An arm prosthesis hinges on a steel stud beside the wearer's elbow. The stud stands on the outside of a printed nylon wall, 4.6 mm thick, with a reamed 12 mm hole. Your piece fills that hole and ties the stud to the wall.

The stud has a flange 20 mm across against the wall's outer face, and an M5 thread on the hole's axis. An M5 × 12 countersunk screw, 90°, head 11.2 mm, comes from the inside and is tightened to 3 N m. On the inside the wall has a flat seat 20.4 mm across, sunk about 1 mm at its shallowest; the 4.6 mm is what remains between this seat and the stud's flange. The stump's socket slides past there, so the screw's head must not stand proud.

The tendon pulls across the stud with 361 N, 6.5 mm outside the middle of the wall. The upper arm's cuff adds up to 61 N, 41 mm inside it. The joint must not work loose as the nylon creeps. Wall thickness varies a little from arm to arm. Sweat reaches it. 300 a year.

At 3 N m an M5 screw pulls with about 3,000 N. On the nylon under a 20 mm flange that would be 15 MPa for good, and the wall would creep until the screw came loose. So the bush reaches through the wall and seats on the stud. The screw then tightens steel on steel, with about 41 MPa on the bush's end face.

That works only if the bush is as long as the wall is thick. It is turned from stainless 303 bar and parted off to each arm's measured wall, nominally 4.6 mm. Only the parting cut changes.

The shank is 11.95 mm across, a push fit in the 12 mm hole. Less its 0.4 mm chamfer, it bears on the wall with 422 / (12 × 4.2) = 8.4 MPa on average. A flange 20 mm across and 1 mm thick matches the stud's, so the wall is held over the same width on both faces against tilting. The countersink is 11.4 mm wide and takes the 11.2 mm head below the surface.

The part in build123d (millimetres):

```python
"""Ear bush. Sunk in the ear's inner face, with the screw's head sunk in it. It is as long as the ear is thick and seats on the stud,
so that the screw tightens steel on steel: 3 N m, with the stud's journal held in a collet.
The ear is the printed wall; EAR_SEAT and STUD_SEAT are its inner and outer faces, measured from the forearm's axis.
Z = 0 is the inner face, and the shank points down to the stud."""

from build123d import *

SLIP = 0.05  # off a shaft, for a push fit by hand
LEAD_IN = 0.4
EAR_SEAT, EAR_BUSH_D, EAR_FLANGE = -35.6, 12, 1  # the steel bush in the ear
EAR_BORE, EAR_SINK = 5.5, 11.4  # for an ISO 10642 M5 screw
STUD_SEAT = -40.2
CLAMP_D = 20
EAR_BUSH_LONG = EAR_SEAT - STUD_SEAT
LOW = (Align.CENTER, Align.CENTER, Align.MIN)
HIGH = (Align.CENTER, Align.CENTER, Align.MAX)

with BuildPart() as bush:
    Cylinder((EAR_BUSH_D - SLIP) / 2, EAR_BUSH_LONG, align=HIGH)
    chamfer(bush.edges().sort_by(Axis.Z)[0], LEAD_IN)
    Cylinder(CLAMP_D / 2, EAR_FLANGE, align=LOW)
    with Locations((0, 0, EAR_FLANGE)):
        CounterSinkHole(EAR_BORE / 2, EAR_SINK / 2, counter_sink_angle=90)

result = bush.part
```
